Pilots want an action camera on the nose of their quadcopter. This part carries it on top of the roof plate and should soften vibration and crashes. 10,000 a year.

The camera weighs 160 g and pulls with about 9 N at full throttle. It has the standard foot: two fingers 3 mm thick with a 7.5 mm end radius, on an M5 bolt that runs across the craft. The pilot sets the tilt by hand. The nut, 8 mm across flats and 2.7 mm high, should stay in place when the bolt is out.

Four M3 screws pass down through your part and the 2.5 mm roof into posts. From the middle of the body they are at x = 35.6, y = ±9.9 and x = 69.4, y = ±15.25. The roof's holes there have 90° countersinks, 6.2 mm wide at the top.

Softness and volume lead to moulded TPU. A 3 mm base follows the nose and carries three lugs.

The bolt sits 13 mm above the roof, so a finger of 7.5 mm radius clears the base by 2.5 mm and can turn. The gaps between the lugs are 3.1 mm at the root and open with the mould's draft to 3.3 mm at the bolt, enough for 3 mm fingers. The lugs flare into the base to a foot about 20 mm long, which spreads the camera's pull.

One outer lug has a hexagon 7.7 mm across flats. It is 2.8 mm deep from the lug's face at the root, and the draft leaves 2.7 mm at the bolt, the height of the nut. It grips the 8 mm nut, and a wider mouth helps it in.

Under the base, four cones 1.2 mm high fill the top of the roof's countersinks, so the screws clamp through solid material. The screws still bear on soft plastic and can only be driven snug, with thread locker.

The model, in build123d:

```python
"""Camera mount."""

import math
from build123d import *

M3_CLEAR = 3.2
SINK_D = 6.2  # 90 degree countersink for DIN 7991 M3
LEAD_IN = 0.3
DRAFT = 0.6  # degrees, on the moulded pieces
MARK_DEPTH = 0.15  # ejector pin marks
POST_AT = (35.6, 9.9)  # rear screws, down into posts
NOSE_AT = (69.4, 15.25)
MOUNT_T, MOUNT_EDGE_R = 3, 0.8
MOUNT_EDGE = [(28.6, 0, 60), (29, 12, 4), (31.4, 16, 3), (39.4, 16.5, 1.5), (41, 15, 1.5), (60.6, 15.1, 2), (66.8, 20.7, 5), (75.4, 19.2, 7), (78.6, 13, 5), (78.2, 8.4, 1.2),
              (71.8, 6.8, 7), (68.6, 0, 8)]
LUG_X, LUG_H, LUG_R, LUG_FOOT = 52, 10, 7.5, 19.6
LUG_LEAN, LUG_FLARE_H = 5, 5.5  # the flanks lean out by degrees, and flare into the base from this height
LUG_MID_T, LUG_OUTER_T, LUG_GAP = 3.1, 4.2, 3.1  # at the root; the gaps are 3.3 at the bolt
LUG_EDGE_R = 0.5
LUGS_W = LUG_MID_T + 2 * (LUG_GAP + LUG_OUTER_T)
BOLT_HOLE = 5.2
BOLT_NUT_AF = 7.7  # grips an ISO 4035 M5 nut, 8 across flats and 2.7 high, so that it stays in with the bolt out
BOLT_NUT_DEPTH = 2.8
PILOT_H = 1.2  # four cones fill the top plate's countersinks, so that the screws clamp through solid
MOUNT_MARKS, MOUNT_MARK_D = [(38.3, 0), (65, 0), (32, 12.6), (32, -12.6), (74.6, 13.4), (74.6, -13.4)], 3
ON_BASE = (Align.CENTER, Align.CENTER, Align.MIN)
SLOPE = math.tan(math.radians(DRAFT))


def flipped(corners, sx=1, sy=1):
    return [(sx * x, sy * y, r) for x, y, r in corners]


def whole(half):
    """Both sides of an outline that is symmetric about the X axis."""
    return half + [c for c in flipped(half, sy=-1)[::-1] if c[1]]


def outline(corners):
    """A polygon with rounded corners, as lines and tangent arcs."""
    if sum(a[0] * b[1] - a[1] * b[0] for a, b in zip(corners, corners[1:] + corners[:1])) < 0:
        corners = corners[::-1]
    points, edges, ends = [Vector(x, y) for x, y, _ in corners], [], []
    for before, at, after, (*_, radius) in zip(points[-1:] + points, points, points[1:] + points[:1], corners):
        back, on = (before - at).normalized(), (after - at).normalized()
        run = radius / math.tan(math.radians(back.get_angle(on)) / 2)
        ends.append((at + back * run, at + on * run))
        if radius:
            edges.append(Edge.make_tangent_arc(at + back * run, -back, at + on * run))
    edges += [Edge.make_line(a[1], b[0]) for a, b in zip(ends, ends[1:] + ends[:1])]
    face = Face(Wire(edges))
    return face if face.normal_at().Z > 0 else -face


def pair(at):
    return [(at[0], at[1]), (at[0], -at[1])]


def nut_pocket(depth):
    """The hexagon that grips the bolt's nut, in the left lug; it widens into a lead-in at its mouth."""
    flats = [(-BOLT_NUT_DEPTH, 0), (-2 * LEAD_IN, 0), (LEAD_IN, 2 * LEAD_IN), (depth, 2 * LEAD_IN + depth * SLOPE)]
    with BuildPart() as pocket:
        for out, wider in flats:
            with BuildSketch(Plane.XZ.offset(-LUGS_W / 2 - out)):
                with Locations((LUG_X, MOUNT_T + LUG_H)):
                    RegularPolygon(BOLT_NUT_AF / 2 + wider, 6, major_radius=False)
        loft(ruled=True)
    return pocket.part


top, bolt = LUG_H + LUG_R, (LUG_X, MOUNT_T + LUG_H)
down = Vector(0, -1).rotate(Axis.Z, LUG_LEAN)
shoulder = Vector(bolt) + Vector(LUG_R, 0).rotate(Axis.Z, LUG_LEAN)
waist, foot = shoulder + down * ((MOUNT_T + LUG_FLARE_H - shoulder.Y) / down.Y), (LUG_X + LUG_FOOT / 2, MOUNT_T)
with BuildPart() as mount:
    with BuildSketch(Plane.XZ):
        with BuildLine():
            TangentArc(shoulder, (LUG_X, MOUNT_T + top), tangent=-down)
            Line(shoulder, waist)
            TangentArc(waist, foot, tangent=down)
            Polyline(foot, (LUG_X, MOUNT_T), (LUG_X, MOUNT_T + top))
        make_face()
        mirror(about=Plane.YZ.offset(LUG_X))
    extrude(amount=LUGS_W / 2, both=True)
    with BuildSketch(Plane.YZ):
        for y, thick in ((0, LUG_MID_T), ((LUGS_W - LUG_OUTER_T) / 2, LUG_OUTER_T), ((LUG_OUTER_T - LUGS_W) / 2, LUG_OUTER_T)):
            with Locations((y, MOUNT_T)):
                Trapezoid(thick, top + 1, 90 - DRAFT, align=(Align.CENTER, Align.MIN))
    extrude(amount=LUG_X + LUG_FOOT, mode=Mode.INTERSECT)
    cheeks = mount.faces().filter_by(lambda face: abs(face.normal_at().Y) > 0.9)
    fillet([edge for edge in cheeks.edges() if edge.center().Z > MOUNT_T + 1], LUG_EDGE_R)
    with BuildSketch():
        add(outline(whole(MOUNT_EDGE)))
    extrude(amount=MOUNT_T, taper=2 * DRAFT)
    fillet(mount.faces().filter_by(Plane.XY).sort_by(Axis.Z)[-1].outer_wire().edges(), MOUNT_EDGE_R)
    with BuildSketch(Plane.XZ):
        with Locations(bolt):
            Circle(BOLT_HOLE / 2)
    extrude(amount=LUGS_W, both=True, mode=Mode.SUBTRACT)
    add(nut_pocket(BOLT_NUT_DEPTH), mode=Mode.SUBTRACT)
    with Locations([(x, y, MOUNT_T - MARK_DEPTH) for x, y in MOUNT_MARKS]):
        Cylinder(MOUNT_MARK_D / 2, MARK_DEPTH, align=ON_BASE, mode=Mode.SUBTRACT)
    with Locations(pair(POST_AT) + pair(NOSE_AT)):
        Cone(SINK_D / 2 - PILOT_H, SINK_D / 2, PILOT_H, align=(Align.CENTER, Align.CENTER, Align.MAX))
        Hole(M3_CLEAR / 2)

result = mount.part
```
